- A 7-inch propeller, turning anticlockwise seen from above, for a 1.6 kg aerobatic drone.
- Thrust: 23 N at 22,000 rpm, for no more than 0.35 N m.
- It sits on a flat seat 13 mm across, over an M5 stud that stands 15.7 mm above the seat. A flanged nut, 11.8 mm across and 7.1 mm high, clamps it.
- The next propeller of the same size turns 190 mm away.
- It strikes grass and twigs, and should bend before it shatters.
- The shop's moulders fill no hard plastic wall under 1 mm.
- 6,000 a year go onto new craft.

Tough, cheap and in thousands: that points to polycarbonate, injection-moulded in one piece. Three blades, 177.5 mm across, leave 12 mm to the next disc.

The 1 mm limit decides the blade's section. Measured upright, it is 1.15 mm thick or more up to a bevel 0.7 mm long, which ends in a 0.5 mm edge. At 30 mm radius the blade slopes by about 26° ahead of the bevel, so square to its surface the wall is 1.15 × cos 26° = 1.03 mm. An upright 1.05 mm would leave only 0.94 mm there, which is 0.06 mm too thin to fill. A finer edge would save about 0.02 N m, but it wouldn't fill.

At 22,000 rpm a 2.05 g blade with its centre of mass 40 mm out pulls with 0.00205 × 2,304² × 0.04 = about 435 N. The blade therefore thickens inward, from 1.15 mm at the tip to 2.8 mm at 10 mm radius. There its section is about 26 mm², so the pull gives 17 MPa.

The solid hub is 13.5 mm across, to cover seat and nut flange, and 6.5 mm high, which leaves 2 mm of stud above the nut. The bore is 5.1 mm. The mould parts along the blades' edges, so its parting line climbs round the hub from 2.5 mm high at each trailing edge to 4.9 mm at each leading edge. A hub that narrowed upward only would catch in the lower half by up to 4.9 × tan 0.7° = 0.06 mm. This one narrows by 0.7° downward from 2.5 mm and upward from 5 mm. Between them, where either half may shape it, it is plumb: there the 4.2 mm wall frees itself as it shrinks by about 0.6%, or 0.025 mm. Thrust and torque are estimates, to be tested.

The part in build123d (millimetres):

```python
"""Propeller CCW."""

import math
from build123d import *

UP = (Align.CENTER, Align.CENTER, Align.MIN)


def tan(degrees):
    return math.tan(math.radians(degrees))


PROP_D, BLADES, HUB_D, HUB_H, HUB_BORE, HUB_DRAFT = 177.5, 3, 13.5, 6.5, 5.1, 0.7
HUB_PARTING = 2.5, 5  # the mould's parting line climbs round the hub between these heights; the hub is plumb there, and narrows below and above
BLADE_NOSE, BLADE_CAMBER = 0.5, 0.035  # length of the rounded leading edge
BLADE_WALL, BLADE_BEVEL, BLADE_EDGE = 1.15, 0.7, 0.5  # the wall is measured upright, where the trailing edge's short bevel begins; square to the sloping surface it falls to 1.03, and polycarbonate fills no wall under 1 here
BLADE = [  # radius, leading edge y and z, trailing edge y and z, thickness; the root flares into a solid hub, and bears the blade's 435 N with 17 MPa
    (4, 4.6, 4.8, -4.3, 2.6, 3.6),
    (10, 6.7, 5.6, -5.4, 2.1, 2.8),
    (20, 9.2, 6.7, -6.6, 1.3, 2.1),
    (30, 11.0, 7.2, -6.7, 0.9, 1.75),
    (40, 12.1, 7.2, -5.7, 1.2, 1.55),
    (50, 12.6, 6.8, -4.3, 1.6, 1.4),
    (60, 12.3, 6.3, -2.8, 2.2, 1.3),
    (70, 11.2, 5.5, -1.6, 2.6, 1.2),
    (79, 9.2, 4.5, -1.0, 2.6, 1.15),
    (85, 7.0, 3.8, -0.9, 2.6, 1.15),
    (PROP_D / 2 - 0.1, 4.2, 3.3, -0.6, 2.6, 1.15),
]


def camber_point(row, share, lift=0):
    """The point of a blade section at that share of the chord, so far above its mean line."""
    radius, lead_y, lead_z, trail_y, trail_z, _ = row
    bow = 4 * BLADE_CAMBER * (lead_y - trail_y) * share * (1 - share)
    return radius, lead_y + (trail_y - lead_y) * share, lead_z + (trail_z - lead_z) * share + bow + lift


def blade_section(row):
    chord, crown = row[1] - row[3], row[5] - BLADE_WALL
    shares = [BLADE_NOSE / chord, 0.3, 0.65, 1 - BLADE_BEVEL / chord]
    halves = [(BLADE_WALL + crown * part) / 2 for part in (0.15, 1, 0.8, 0)]
    back, face = ([Vector(camber_point(row, s, side * h)) for s, h in zip(shares + [1], halves + [BLADE_EDGE / 2])] for side in (1, -1))
    tail = [back[-2], back[-1], face[-1], face[-2]]
    return Face(Wire([Edge.make_spline(back[:-1], parameters=[0, 0.28, 0.66, 1]), *(Edge.make_line(a, b) for a, b in zip(tail, tail[1:])),
                      Edge.make_spline(face[:-1], parameters=[0, 0.28, 0.66, 1]), Edge.make_spline([face[0], camber_point(row, 0), back[0]], parameters=[0, 0.5, 1])]))


with BuildPart() as blade:
    loft([blade_section(row) for row in BLADE])
with BuildPart() as propeller:
    with BuildSketch(Plane.XZ):
        with BuildLine():
            low, high = HUB_PARTING
            Polyline((0, 0), (HUB_D / 2 - low * tan(HUB_DRAFT), 0), (HUB_D / 2, low), (HUB_D / 2, high),
                     (HUB_D / 2 - (HUB_H - high) * tan(HUB_DRAFT), HUB_H), (0, HUB_H), close=True)
        make_face()
    revolve(axis=Axis.Z)
    with PolarLocations(0, BLADES):
        add(blade.part)
    Cylinder(HUB_BORE / 2, HUB_H, align=UP, mode=Mode.SUBTRACT)

result = propeller.part
```
